Under a hexacopter's tail, a battery pack 34 mm wide is strapped against two surfaces at different heights. Its front part bears on a plate. The tail behind is 5.5 mm higher, so the pack would tilt when the rear strap is pulled tight.

Something must fill that step on each side of the centre line:
- It stays on the tail when the pack is taken out.
- The tail is flat underneath, and at least 16 mm wide each side of the centre line from x = 38 to 66 mm, measured aft from the craft's centre.
- Strap slots run from x = 38 to 68 mm, between 4 and 7 mm from the centre line, and must stay open.
- It must not damage the pack's soft wrapping.

3,000 pieces a year.

A soft pack wants a soft support, and it has to stay on the tail, so this is self-adhesive foam. A steel-rule die cuts it from strip in one stroke.

The foam is 6 mm thick for a 5.5 mm step. The strap runs between foam and pack, and squeezes out the last 0.5 mm and its own thickness, which brings the pack level and keeps it from rattling.

In plan it is 24 x 7 mm. Centred 11.5 mm from the middle, it covers 8 to 15 mm. That leaves 1 mm to the strap slot and keeps it 2 mm inside the pack's edge, so the pack covers it fully. The corners have 2 mm radii, because a sharp corner is where a stuck pad starts to peel.

CAD program (build123d, mm):

```python
"""Battery cushion.

The origin is the middle of the stuck face, 50 mm aft of the craft's centre and 11.5 mm to either side.
z points down, from the tail to the pack.
"""

from build123d import *

CUSHION = (24, 7, 6)
CUSHION_R = 2

with BuildPart() as cushion:
    with BuildSketch():
        RectangleRounded(*CUSHION[:2], CUSHION_R)
    extrude(amount=CUSHION[2])

result = cushion.part
```
